- This piece spreads the push of a walking brace's rear tube over a child's sacrum.
- The tube is 20 mm in diameter, straight for 235 mm and level. Its axis is the datum.
- A 6 mm foam pad goes between this piece and the wearer. The pad's back lies 12 mm in front of the tube's axis.
- Contact must stay within 100 mm sideways and 55 mm in height, clear of the pelvic bones.
- Load: about 235 N forward onto the body, from 25 N m held between this place and a belt 107 mm higher.
- It must not turn or slide on the tube. The tube must not be drilled here.
- Worn over clothes. Yearly need: 30.

A plate with a shaped back does the job, and 30 a year don't pay for a mould, so it is printed in PA12.

The plate is 90 × 46 mm with 18 mm corners, so no sharp corner presses through the pad. At 235 N the mean pressure is 235 / 3,860 mm² = 0.06 MPa. The plate is 2.3 mm thick, and 1.9 mm where the tube's groove cuts into it.

Only 12 mm lie between the tube's axis and the pad, so the stiffness goes behind the plate. Three ribs, 6 mm wide and 30 mm apart, reach back round the front half of the tube. They back the plate for 15 mm above and below its middle and give the adhesive a surface that resists turning. The groove is 20.2 mm in diameter, which leaves 0.1 mm all round for the bond.

The part in CadQuery (millimetres):

```python
"""Saddle. Bears on the sacrum, well below the belt: x along the pelvic tube, z forward from its axis."""

import cadquery as cq

SLIP = 0.3
SKIN = 1.5
TUBE_D = 20
SADDLE_W, SADDLE_H, SADDLE_T, SADDLE_ROUND, SADDLE_RIB, SADDLE_PITCH = 90, 46, 2, 18, 6, 30


r = TUBE_D / 2 + 0.1
saddle = (
    cq.Workplane("XY")
    .workplane(offset=TUBE_D / 2 - SLIP)
    .rect(SADDLE_W, SADDLE_H)
    .extrude(SADDLE_T + SLIP)
    .edges("|Z")
    .fillet(SADDLE_ROUND)
)
rib = (
    cq.Workplane("YZ")
    .polyline([(-r - SKIN, 0), (r + SKIN, 0), (r + 5, r), (-r - 5, r)])
    .close()
    .extrude(SADDLE_RIB / 2, both=True)
)
for k in (-1, 0, 1):
    saddle = saddle.union(rib.translate((k * SADDLE_PITCH, 0, 0)))
saddle = saddle.cut(cq.Workplane("YZ").circle(r).extrude(SADDLE_W, both=True))

result = saddle
```
